Forty keys for a hand-held robot pendant, 300 pendants a year. Datum: x centre line, v up from the circuit board's lower edge; mm.
- Board below: 70×157, a gold contact pair under each key, to be bridged with under 100 ohm.
- Shell above: inner face 2.2 over the board, outer face 4.4. Key openings are 0.25 larger all round.
- Shell bosses pass through 6.2 holes: x±29, v149; x±30, v6.
- Keys 9×10 at 11.5 pitch: five at v132; five columns at v77, 64.5, 52, 39.5, 27, but the right column's last two are one key 9×22.5. Two keys 20×10: x±11.5, v13.
- Round keys, 10 across: four at v119, 13.5 pitch; x-20/-5.5/19, v98; x6.75, v106/90.
- Three lamps: x0/±10, v149, under a 38.5×9.5 window.
- A clear click at about 3 N. Gloves, glue and wiping.

One silicone mat makes all forty keys and covers the board, apart from the holes for lamps and bosses. It is pressed in a mould from 40 Shore A silicone, over carbon pills that become part of the keys.

Each key stands on a conical web 1.2 mm high, which buckles and snaps back. Under the small keys it is 0.5 mm thick, and I expect about 3 N there; samples must confirm it. The force grows with the length of the web, which is 60 mm or more round the three long keys and 38 mm round a 9×10 key, so with the same web the long ones would need about 5 N. It falls with about the square of the web's thickness, so their web is 0.4 mm thick. That should bring them to about 3 N; samples must confirm this too. The pill, 5 mm across, hangs 1 mm above the contacts, so that is the travel. The keys stand 2 mm proud of the shell.

The mat itself is 1 mm thick. A 3 mm rim and small studs between the keys rise to 2.2 mm and bear on the shell. They hold the mat down, so pressing one key doesn't lift its neighbours. In a 13 mm square round each boss the mat stays 1 mm thick. The rim is open there, so the mat doesn't seal the board: wipe the keys with a damp cloth, not a wet one.

Air under a key has to go somewhere, so a groove 1 mm wide and 0.3 mm deep runs under each row to the edges. Over the lamps, a raised bar fills the window and has three holes for the light, 4.5 mm across. Left open, they would let glue and cleaner through to the lamps and the board, so I have asked the shell's designer for a clear polyester label, 46×16 mm, stuck on the shell over the window. It laps the shell by more than 3 mm all round, and the pendant mustn't be used without it. The bar stops 0.3 mm below the shell's outer face, so that it doesn't push the label off.

CAD program (CadQuery, mm):

```python
"""Keypad. Each key stands on a conical web over its contact, and has a carbon pill moulded in. A rim and studs bear on the shell.

y is the brief's v - 213; the mat's z starts at the board's top face.
"""

import math
import cadquery as cq

SIDES = (-1, 1)
DRAFT = 1
PENDANT_TOP = 28
PENDANT_WALL = 2.2
PENDANT_SCREWS = [(s * x, y) for x, y in ((52, 37), (52, -40), (29, -64), (30, -207)) for s in SIDES]
KEY_PROUD = 2
MAT_T, KEY_WEB, KEY_RISE, KEY_WEB_T, LONG_WEB_T, KEY_TRAVEL = 1, 1.1, 1.2, 0.5, 0.4, 1  # a conical web, thinner under the three long keys; in silicone of 40 Shore A it should snap over at about 3 N
WEB_ANGLE = math.degrees(math.atan(KEY_WEB / KEY_RISE))
PILL_D, PILL_T, MAT_RIM, MAT_PAD, MAT_VENT = 5, 0.5, 3, 13, (1, 0.3)
MAT_STUDS = [(s * 17.25, y) for y in (-73, -104, -126, -154.75) for s in SIDES]
KEY_BOARD_TOP = PENDANT_TOP - PENDANT_WALL - KEY_RISE - MAT_T
KEY_BOARD, KEY_BOARD_HOLE = (70, -213, -56), 6.2  # width, from, to; round the bosses
KEY_X, KEY_Y, KEY_W, KEY_H, JOG_D = 11.5, 12.5, 9, 10, 10
KEYS = (
    [(KEY_X * i, -81, KEY_W, KEY_H) for i in range(-2, 3)]
    + [(13.5 * (i - 1.5), -94, JOG_D, None) for i in range(4)]
    + [(x, y, JOG_D, None) for x, y in ((-20, -115), (-5.5, -115), (19, -115), (6.75, -107), (6.75, -123))]
    + [(KEY_X * i, -136 - KEY_Y * j, KEY_W, KEY_H) for j in range(5) for i in range(-2, 3) if i < 2 or j < 3]
    + [(KEY_X * 2, -136 - KEY_Y * 3.5, KEY_W, KEY_H + KEY_Y)]
    + [(s * 11.5, -200, 20, KEY_H) for s in SIDES]
)
LAMP_WINDOW, LAMP_ROOM, LAMP_DROP = (0, -64, 38, 9), 2.2, 0.3  # the bar stops short of the clear label on the shell
LAMPS = [(10 * k, LAMP_WINDOW[1]) for k in (-1, 0, 1)]


def level(z):
    return cq.Workplane("XY", origin=(0, 0, z))


def key_shape(w, h, grow=0):
    if h is None:
        return cq.Sketch().circle(w / 2 + grow)
    return cq.Sketch().rect(w + 2 * grow, h + 2 * grow).vertices().fillet(2 + grow)


def key_top(w, h):
    """A key on the cone of its web."""
    rise = MAT_T + KEY_RISE
    web = level(MAT_T).placeSketch(key_shape(w, h, KEY_WEB)).extrude(KEY_RISE, taper=WEB_ANGLE)
    cap = level(rise).placeSketch(key_shape(w, h)).extrude(PENDANT_TOP + KEY_PROUD - KEY_BOARD_TOP - rise, taper=DRAFT)
    return web.union(cap)


def key_hollow(w, h):
    """The room under a key, round the stem of its pill."""
    web = LONG_WEB_T if max(w, h or 0) > KEY_H else KEY_WEB_T
    plan = key_shape(w, h, KEY_WEB - web / math.cos(math.radians(WEB_ANGLE)))
    stem = level(KEY_TRAVEL + PILL_T).circle(PILL_D / 2).extrude(MAT_T + KEY_RISE - KEY_TRAVEL - PILL_T)
    return (
        level(0).placeSketch(plan).extrude(MAT_T)
        .union(level(MAT_T).placeSketch(plan).extrude(KEY_RISE, taper=WEB_ANGLE))
        .cut(stem)
    )


def copies(shape, points):
    return cq.Workplane("XY").pushPoints(points).eachpoint(lambda loc: shape.moved(loc))


top, (width, foot, neck) = PENDANT_TOP - KEY_BOARD_TOP, KEY_BOARD
middle = (foot + neck) / 2
bosses = PENDANT_SCREWS[4:]

# The key board and the mat: the top shell's bosses locate both.
mat = (
    level(0).pushPoints([(0, middle)]).rect(width, neck - foot).extrude(MAT_T + KEY_RISE)
    .cut(level(0).pushPoints(bosses).circle(KEY_BOARD_HOLE / 2).extrude(MAT_T + KEY_RISE))
)
recess = (
    level(MAT_T).pushPoints([(0, middle)]).rect(width - 2 * MAT_RIM, neck - foot - 2 * MAT_RIM).extrude(KEY_RISE)
    .union(level(MAT_T).pushPoints(bosses).rect(MAT_PAD, MAT_PAD).extrude(KEY_RISE))
    .cut(level(MAT_T).pushPoints(MAT_STUDS).circle(2.4 / 2).extrude(KEY_RISE))
)
mat = mat.cut(recess)

for w, h in dict.fromkeys(key[2:] for key in KEYS):
    places = [key[:2] for key in KEYS if key[2:] == (w, h)]
    mat = mat.union(copies(key_top(w, h).val(), places))
    mat = mat.cut(copies(key_hollow(w, h).val(), places))

# A groove under each row of keys lets their air out.
rows = sorted({y for _, y, _, h in KEYS if (h or 0) <= KEY_H})
mat = mat.cut(level(0).pushPoints([(0, y) for y in rows]).rect(width + 2, MAT_VENT[0]).extrude(MAT_VENT[1]))

lamp_x, lamp_y, lamp_w, lamp_h = LAMP_WINDOW
lamp_bar = level(MAT_T).slot2D(lamp_w, lamp_h).extrude(top - LAMP_DROP - MAT_T, taper=DRAFT)
lamp_room = level(0).slot2D(lamp_w - 3, lamp_h - 3).extrude(LAMP_ROOM, taper=DRAFT)  # over the three lamps
lamp_hole = cq.Solid.makeCone(4.2 / 2, 4.5 / 2, top - LAMP_ROOM, pnt=cq.Vector(0, 0, LAMP_ROOM))
mat = (
    mat.union(lamp_bar.translate((lamp_x, lamp_y, 0)))
    .cut(lamp_room.translate((lamp_x, lamp_y, 0)))
    .cut(copies(lamp_hole, LAMPS))
)

result = mat
```
